On the front of an indoor switchgear drive, a gate of 3 mm sheet slides sideways by hand, 36 mm each way, to uncover the square for a hand crank. Two fixed guides have to carry it, keep it from lifting off and stop it at both ends, which makes 400 a year: each stands in a 6 mm hole in the 3 mm fascia and passes through an 8.3 mm wide slot in the gate, which should run just clear of the fascia. Someone may push the gate against its end stop with 250 N.

Each guide has to locate, bear and retain, and a pin with three diameters does all of that in one turned piece. Free-cutting steel suits it, as nothing is welded and the load is small.

The seat, 6.03 mm across and 3 mm long, is pressed into the fascia until the shoulder stops it, so its depth needs no measuring. The middle is 8 mm across, 0.3 mm less than the slot, and 3.3 mm long, which leaves the 3 mm gate 0.3 mm of play. A 14 mm head overlaps the slot by 2.85 mm on each side and keeps the gate on.

If one pin takes the whole push, the force acts about 1.65 mm from the fascia: 250 N x 1.65 mm / 21.5 mm³ = 19 MPa where the 6 mm seat begins.

CAD program (OpenSCAD, mm):

```openscad
// Guide pin.

$fn = 96;

PRESS_FIT = 0.03;
GUIDE_SLOT = 8.3;
SLIDE_T = 3;
SLIDE_PLAY = 0.15;
GUIDE_PIN_SEAT = 6;

// A profile of [diameter, z], revolved about z.
module turned(corners) {
    rotate_extrude()
        polygon([for (c = corners) [c[0] / 2, c[1]]]);
}

// A slot in sheet t thick runs under its head; its shoulder is z = 0.
module guide_pin(t, head_d, edge = 0.3) {
    head = t + 2 * SLIDE_PLAY;
    seat_d = GUIDE_PIN_SEAT + PRESS_FIT;
    slide_d = GUIDE_SLOT - 2 * SLIDE_PLAY;
    z0 = -3;
    z = head + 2;

    turned([
        [0, z0],
        [seat_d - 2 * edge, z0],
        [seat_d, z0 + edge],
        [seat_d, 0],
        [slide_d, 0],
        [slide_d, head],
        [head_d, head],
        [head_d, z - edge],
        [head_d - 2 * edge, z],
        [0, z]
    ]);
}

guide_pin(SLIDE_T, 14);
```
